Loose wires rise through the swivel axis of a robot, inside a fixed steel sleeve. They twist by up to 170° each way, all day, and would chafe on the steel and on its two mouths. A liner must prevent that.

- The sleeve is 268 mm long, with a 75 mm bore and flat ends.
- The wires and their plugs need at least 60 mm of clear bore.
- Both mouths of the sleeve must be covered; 15 mm are free beyond each, across a diameter of 95 mm.
- The liner may not work its way out upward or downward, and must come out for repair.
- Some grease and dust reach it.
- Quantity: 400 a year.

PA6 slides well against cable jackets and stands grease. The liner starts as ground nylon tube, so only its ends are machined.

It is 74 mm outside, which leaves 1 mm of play in the sleeve while the nylon is dry, and 67 mm inside. At 286 mm it stands 9 mm out of each mouth, so no wire can reach a steel edge. The ends are chamfered by 1.2 mm inside and out.

A flange at each end would hold it, but could not pass through the sleeve. So each end has a groove, 72 mm in diameter and 3 mm wide, for a standard 2.5 mm circlip that bears on the sleeve's end. The grooves are 1 mm deep, and leave 0.25 mm of end play at each side and 2.5 mm of wall beneath them. Elastic sealant in the gap, only at the two mouths, keeps dust out and stops the liner turning. The rest of the gap stays empty, as nylon that is machined dry swells by about 0.6% in room air, or 0.44 mm on this diameter. A close slip fit, with 0.2 mm of play, would jam; this one keeps 0.56 mm, so with one circlip off, the liner should push out of the sealant. It also grows about 1.7 mm longer, which only adds end play.

The part in CadQuery (millimetres):

```python
"""J1 cable liner."""

import cadquery as cq

BASE_CEILING = 113
DOME_Z = 377
J1_CIRCLIP = (72, 86, 2.5)
CABLE_SLEEVE = (75, DOME_Z + 4 - BASE_CEILING)  # bore and length
LINER_END, LINER_PLAY, LINER_GROOVE = 9, 0.25, 3
LINER_ROOM = 1  # comes off the diameter, as dry nylon swells by 0.6% in room air


def liner(tube, bore, circlip):
    """It keeps the harness off a steel tube and both its mouths. A circlip at each end holds it."""
    d, long, rim = tube[0] - LINER_ROOM, tube[1] + 2 * LINER_END, LINER_END - LINER_PLAY - circlip[2]
    body = (
        cq.Workplane("XY")
        .circle(d / 2)
        .circle(bore / 2)
        .extrude(long)
        .faces("<Z or >Z")
        .edges()
        .chamfer(1.2)
    )
    for z in (rim, long - rim - LINER_GROOVE):
        groove = (
            cq.Workplane("XY", origin=(0, 0, z))
            .circle(circlip[0] / 2 + 4)
            .circle(circlip[0] / 2)
            .extrude(LINER_GROOVE)
        )
        body = body.cut(groove)
    return body


result = liner(CABLE_SLEEVE, 67, J1_CIRCLIP)
```
